An emergency stop button on a robot's corner must be easy to hit, and its latched head must be easy to grip and twist. The button is a bought 22 mm type for a 22.3 mm hole; its head reaches 39 mm in front of the surface it is mounted on, and its nut is 27 mm across flats. The head should end level with the rubber bumper, whose face is 46.5 mm outside the bumper's steel backing. The button's axis lies 28 mm above the backing's top edge, which is 3 mm thick. Hold the button from that edge, so that a slap of 250 N doesn't reach the plastic panel in front. Two per robot, 1000 a year.

For the head to end level with the bumper, the mounting face must stand 46.5 − 39 = 7.5 outside the backing. An angle does that with one bend: a foot that lies across the backing's top edge and is welded there, and an upright face about 7.2 outside it.

It is laser-cut from 3.04 mm DC01 and bent to an inner radius of 3. The foot is 17 deep, so it overhangs the edge on both sides and leaves room for the welds. The upright is 48 high and 44 wide, with the 22.3 hole 28 up. The nut's lowest corner then stays clear of the bend, and 9 mm of metal remains above the hole.

A 250 N slap bends it most at the foot: 250 × 28 = 7 N m on 44 × 3.04² / 6 = 68 mm³, or 103 MPa, which mild sheet takes without setting.

CAD program (build123d, mm):

```python
"""Stop bracket. Welded on the top edge of the bumper's steel backing (the carrier), it holds the stop button out toward the panel.

x points outward from the robot's middle and z up from the floor: the backing's outer face is at x = 544.8, its top edge at z = 112.
"""

from math import atan2, cos, degrees, radians, sin
from build123d import *

SHEET = 3.04
BODY_X = 569
KNEE_Y, FACET = 178, 30  # where the end breaks into the corner facet, and by what angle
WALL = 4.8
SHELL_GAP = 4  # room as drawn behind the robot's outer shell, which is WALL thick: forming strays by 2.8 an end, and 15 K take 0.7
PANEL_INSET = WALL + SHELL_GAP + 0.9
CONTROL_Z = 140
STOP_HOLE = 22.3
STOP_SEAT = PANEL_INSET + 20
STOP_BRACKET = (44, 17, 160)  # width, foot, top
CARRIER_Z1 = 112


def polar(r, angle, centre=(0, 0)):
    return (centre[0] + r * cos(radians(angle)), centre[1] + r * sin(radians(angle)))


def heading(a, b):
    return degrees(atan2(b[1] - a[1], b[0] - a[0]))


ON_Z = (Align.CENTER, Align.CENTER, Align.MIN)
CUT = Mode.SUBTRACT


def bore(d, spots=((0, 0),), z0=-500, z1=500, plane=Plane.XY):
    """Round holes at the spots of a plane, from z0 to z1 along its normal."""
    with Locations(*[plane.location * Pos(x, y, z0) for x, y in spots]):
        Cylinder(d / 2, z1 - z0, align=ON_Z, mode=CUT)


def outline(points, r=0, plane=Plane.XY, grow=0):
    """A polygon with rounded corners; a third number in a point is that corner's own radius."""
    turn = sum(a[0] * b[1] - b[0] * a[1] for a, b in zip(points, [*points[1:], points[0]]))
    with BuildSketch(mode=Mode.PRIVATE) as sketch:
        Polygon(*[p[:2] for p in (points if turn > 0 else points[::-1])], align=None)
        for p in points:
            if radius := p[2] if len(p) > 2 else r:
                fillet(sketch.vertices().sort_by_distance((*p[:2], 0))[0], radius)
        if grow:
            offset(amount=grow)
    return plane * sketch.sketch


def folded(line, t, r):
    """The side view of a bent strip: one face follows the (x, z) line, the metal lies to its left, r is the inner radius."""
    ways = [heading(a, b) for a, b in zip(line, line[1:])]
    near, far = [], []
    for point, before, after in zip(line, [ways[0], *ways], [*ways, ways[-1]]):
        turn = (after - before + 180) % 360 - 180
        near.append((*point, (r + t * (turn > 0)) * bool(turn)))
        far.append((*polar(t / cos(radians(turn / 2)), before + turn / 2 + 90, point), (r + t * (turn < 0)) * bool(turn)))
    return outline(near + far[::-1], plane=Plane.XZ)


FACET_R = BODY_X * cos(radians(FACET)) + KNEE_Y * sin(radians(FACET))
STOP_BRACKET_LINE = [(FACET_R - STOP_SEAT - STOP_BRACKET[1], CARRIER_Z1), (FACET_R - STOP_SEAT, CARRIER_Z1), (FACET_R - STOP_SEAT, STOP_BRACKET[2])]

with BuildPart() as bracket:
    extrude(folded(STOP_BRACKET_LINE, SHEET, 3), STOP_BRACKET[0] / 2, both=True)
    bore(STOP_HOLE, [(0, CONTROL_Z)], 0, FACET_R, Plane.YZ)

result = bracket.part
```
